The crotch strap of a rider's harness needs an anchor in the floor of a small electric aircraft. Design the cross member that holds it.

Datum: the top faces of two aluminium rails, and the middle between them. The rails' inner faces are 230 mm to either side; they are 100 mm deep with 2 mm walls, and are part of a welded frame. A flat fire barrier lies across the rail tops and must rest on your member too. Battery leads pass underneath, up to 26 mm below the datum.

The anchor is a threaded boss in the middle, with a 20 mm shank reaching 16 mm down and a 28 mm head on top. The strap pulls it up with 1,000 N. The floor may get damp. We need 10 a year.

The member has to lie flush with the rails and stay within 26 mm of depth, so I use 40 x 20 x 2 mm rectangular tube in 6061-T6, which welds to the rails. It is sawn to 460 mm and needs no other shaping.

A 20.25 mm hole in the top wall takes the boss; its shank stops 2 mm above the lower wall. The strap pulls the boss up and out of its hole, so its head must be welded to the tube all round. That hole is the weak section, with about 805 mm³ of modulus. With both ends welded, the strap gives 1,000 × 460 / 8 = 58 N m, or about 71 MPa, against the 110 MPa I allow beside welds. Ends that turned freely would double the stress, and the rails' thin walls do give a little, so the anchor needs a pull test.

A 4 mm hole in the lower wall, a quarter of the way along, lets hot air out while the ends are welded shut.

CAD program (FreeCAD, mm):

```python
"""Belt bar. It runs along y from one rail's inner face (y = 0) to the other's; z = 0 is half its height, 10 mm below the rails' tops."""

import FreeCAD as App
import Part
from FreeCAD import Vector

RAIL_W, TUBE_WALL, RAIL_X = 40, 2, 250
TUBE_CORNER = 1.5  # outer corner radius of rectangular tube, in walls
FLOOR_BAR_H = 20
VENT_D = 4
BOSS_HOLE = 20.25


def rounded_bar(width, height, radius, length):
    bar = Part.makeBox(width, length, height, Vector(-width / 2, 0, -height / 2))
    return bar.makeFillet(radius, [e for e in bar.Edges if e.BoundBox.YLength > length / 2])


def box_tube(width, height, wall, length, holes=()):
    """Rectangular tube along y from 0. holes: (y, diameter, 1 for the top wall or -1 for the bottom wall)."""
    outer = rounded_bar(width, height, TUBE_CORNER * wall, length)
    inner = rounded_bar(width - 2 * wall, height - 2 * wall, (TUBE_CORNER - 1) * wall, length)
    tube = outer.cut(inner)
    for y, diameter, face in holes:
        tube = tube.cut(Part.makeCylinder(diameter / 2, 3 * wall, Vector(0, y, face * height / 2 - 1.5 * wall)))
    return tube


FLOOR_BAR_L = 2 * RAIL_X - RAIL_W

result = box_tube(RAIL_W, FLOOR_BAR_H, TUBE_WALL, FLOOR_BAR_L, [(FLOOR_BAR_L / 2, BOSS_HOLE, 1), (FLOOR_BAR_L / 4, VENT_D, -1)])
Part.show(result)
```
